This gear bends one finger of a prosthetic hand through 80 degrees. Its mate is a pinion of module 0.6 with 20 teeth, 25 degree pressure angle and a 4 mm face, at 12 mm centres. Up to 4 degrees of splay between finger and pinion is allowed for in the pinion.

The gear sits on a bronze bush, 4.2 mm outside, beside an aluminium finger link. It has to pass its torque to the link through slotted spring pins, 1.5 mm thick and good for 790 N each in single shear. The link has metal for them only within a 165 degree sector. Between link and support there are 4.3 mm, and the link's hood has a 13.5 mm bore. If one finger meets an object alone, it takes the drive's whole 2.5 N m. Volume: 300 a year.

At 12 mm centres and 20 teeth on the pinion, the gear has 20 teeth as well. A tooth carries 2.5 N m / 6 mm = 417 N, so I hob it in 16MnCr5 and case-harden it to 60 HRC. The bore is ground afterwards, because hardening moves it. The face is 4.1 mm wide, about as wide as the pinion's, and leaves 0.2 mm to the support. The 13.2 mm tip circle clears the hood.

Three pins on a 3.7 mm radius take 2.5 / (3 × 0.0037) = 225 N each. That radius leaves about 0.8 mm of steel both to the bore and to the tooth roots. Spread evenly round the gear, at least one pin would miss the link's sector, so they stand 42 degrees apart, with the middle one in line with a tooth. The teeth run all round, although 80 degrees are used, since a hob cuts them that way.

The part in CadQuery (millimetres):

```python
"""Knuckle gear."""

import math
import cadquery as cq

PRESSURE_ANGLE = 25  # as the pinion's, for thick roots
BACKLASH = 0.025
GEAR_PIN_D = 1.5
HUB_BUSH_D = 4.2
GEAR_MODULE = 0.6
GEAR_TEETH = 20
GEAR_W = 4.1
GEAR_PIN_R, GEAR_PIN_SPREAD = 3.7, 42  # three pins, all within the link's sector: 225 N each at peak torque, against 790 N


def polar(r, angle):
    return (r * math.cos(math.radians(angle)), r * math.sin(math.radians(angle)))


def half_tooth(r, teeth, pressure, backlash, radius):
    """Half the angle of an involute tooth at a radius; r is the pitch radius."""
    roll = math.acos(min(r * math.cos(pressure) / radius, 1))
    return math.degrees(math.pi / 2 / teeth - backlash / 2 / r + math.tan(pressure) - pressure - math.tan(roll) + roll)


def tooth_outline(module, teeth, backlash=BACKLASH):
    """Teeth all round, one of them on +x."""
    r = module * teeth / 2
    pressure = math.radians(PRESSURE_ANGLE)
    base, root, tip = r * math.cos(pressure), r - 1.25 * module, r + module
    middle_r = (base + tip) / 2

    def flank(radius, side, middle):
        return polar(radius, middle + side * half_tooth(r, teeth, pressure, backlash, radius))

    outline = cq.Workplane("XY").moveTo(*flank(root, -1, 0))
    for k in range(teeth):
        middle = k * 360 / teeth
        if k > 0:
            outline = outline.lineTo(*flank(root, -1, middle))
        outline = (
            outline.lineTo(*flank(base, -1, middle))
            .threePointArc(flank(middle_r, -1, middle), flank(tip, -1, middle))
            .lineTo(*flank(tip, 1, middle))
            .threePointArc(flank(middle_r, 1, middle), flank(base, 1, middle))
            .lineTo(*flank(root, 1, middle))
        )
    return outline.close()


def gear_pins(angle):
    return [polar(GEAR_PIN_R, angle + side * GEAR_PIN_SPREAD) for side in (-1, 0, 1)]


gear = (
    tooth_outline(GEAR_MODULE, GEAR_TEETH)
    .extrude(GEAR_W / 2, both=True)
    .faces(">Z")
    .workplane(origin=(0, 0, 0))
    .hole(HUB_BUSH_D)
    .faces(">Z")
    .workplane(origin=(0, 0, 0))
    .pushPoints(gear_pins(0))
    .hole(GEAR_PIN_D)
)

result = gear
```
